Cold oil drips from a cap inside our diffusion pump and would flash into vapour on a hot jet skirt below. Design a loose cover that catches it and also cuts the heat radiated upward.

Measure from the skirt's flat top. The skirt's crown is 33 mm in radius with a 4 mm rounded edge. Outside, it flares through radius 49 at -18 and ends at radius 57.9 at -43. Drips fall from radii 52 to 54. Your cover sits on the crown, and touches the skirt nowhere else, so that it stays cooler.

It is lifted off upward for cleaning, over a fixed collar of 52 mm diameter on the central tube. The pump wall is at radius 90; stay within radius 65 to leave the gas its way. The skirt runs at up to 240 °C in vacuum and oil vapour. 300 a year.

The cover carries only itself, so it is spun from thin sheet: 0.8 mm 304, which stands the heat and the oil.

A 53 mm centre hole clears the 52 mm collar by 0.5 mm a side. The flat rim round it rests on the skirt's top. A short cylinder, 66.8 mm inside, drops over the crown with 0.4 mm a side, so the cover is centred without a fastener and lifts straight off.

Below that it follows the skirt's flare at a distance of 3 to 4 mm, which widens to about 7 mm at the edge. In vacuum this gap passes heat mainly by radiation.

The drips land at radii 52 to 54, on the outer slope. The edge is at radius 61, 30 mm below the top. The skirt's tip is at 57.9, so an edge at radius 58 has a margin of only 0.1 mm, and the cover's side play of 0.4 mm is more than that: pushed over, such an edge stands 0.3 mm inside the tip. A drop some 3 mm wide would strike the tip from an edge at radius 58 even with the cover centred.

Radius 61, less the play and half a drop, leaves 61 - 0.4 - 1.5 = 59.1 mm, which is 1.2 mm outside the tip, so the oil falls clear of the hot skirt. The cover is 61.7 mm in radius over the outside, inside the 65 mm allowed.

CAD program (build123d, mm):

```python
"""Upper shield."""

from build123d import *

SLIP = 0.4  # play of nested jet pieces, a side
SPIN_R = 3  # corner radius of a spun piece, in thicknesses
JET_T = 1
UPPER_CROWN = 32
UPPER_SHIELD = [(26.5, 0), *[(UPPER_CROWN + JET_T + SLIP, z) for z in (0, -7)], (51, -15), (61, -30)]  # inside face as (radius, height); it lifts off over the 52 mm collar, and its edge drips clear of the skirt's tip
SHIELD_T = 0.8
profile = UPPER_SHIELD
wall = SHIELD_T

with BuildPart() as part:
    with BuildSketch(Plane.XZ):
        with BuildLine():
            FilletPolyline(*profile, radius=SPIN_R * wall)
            offset(amount=wall, side=Side.RIGHT if profile[-1][1] > profile[0][1] else Side.LEFT)
        make_face()
    revolve()

result = part.part
```
